- Purpose: stops dirt falling out of a robot vacuum's bin when the owner lifts it out, and opens by itself when the fan runs.
- Opening: 70 mm wide and 14 mm high with 2 mm corners, in the bin's front wall.
- Inside face of that wall: flat, leaning 0.6 degrees from upright. It is free for 30 mm above the opening's centre; the bin's floor is 20.5 mm below it.
- Behind: at least 60 mm of free space to swing into.
- Air: up to 1.2 kPa across the closed opening; the way must be nearly clear in use, about 70 degrees open.
- Meets dust, hair, grit and sometimes damp dirt; opens and closes on every run.
- One per robot, 60,000 a year.

A hinge with a pin would clog with hair, so the flap is its own hinge: a plain piece of EPDM sheet 0.5 mm thick, die-cut, and glued to the wall above the opening.

It measures 76 x 24 mm. It overlaps the opening by 3 mm at each side and 2 mm below, enough to close it without much rubber for the air to lift. Above the opening 8 mm remain. The top 6 mm take the glue, and the flap bends along a line 2 mm over the opening's edge.

The air has plenty of force to start the flap: 1.2 kPa on 70 x 14 mm is 1.2 N, while the hanging part weighs less than a gram. Once it opens, that pressure falls away, and only the stream holds it up. With rubber of 4 N/mm2, bending the 18 mm that hang to 70 degrees at the tip takes about 50 Pa all over them, and their weight about 5 more. Even full on, a stream pushes so hard only at nearly 10 m/s, or 9 litres a second through the opening, and the brief gives no flow. So the 70 degrees aren't shown: the angle must be measured with the blower running before the die is ordered. If the flap hangs too low, 0.3 mm sheet is the remedy, as it is only 0.22 times as stiff. With the fan off, the rubber's spring and weight lay it back on the wall. The corners are rounded by 2 mm so that they don't curl or catch hair.

The model, in CadQuery:

```python
"""Inlet flap, drawn lying flat: the origin is the opening's centre, and +y is up. It hangs inside the bin, and the air lifts it."""

import cadquery as cq

INLET = (70, 14)

result = (
    cq.Workplane("XY")
    .center(0, 3)
    .rect(INLET[0] + 6, INLET[1] + 10)
    .extrude(0.5)
    .edges("|Z")
    .fillet(2)
)
```
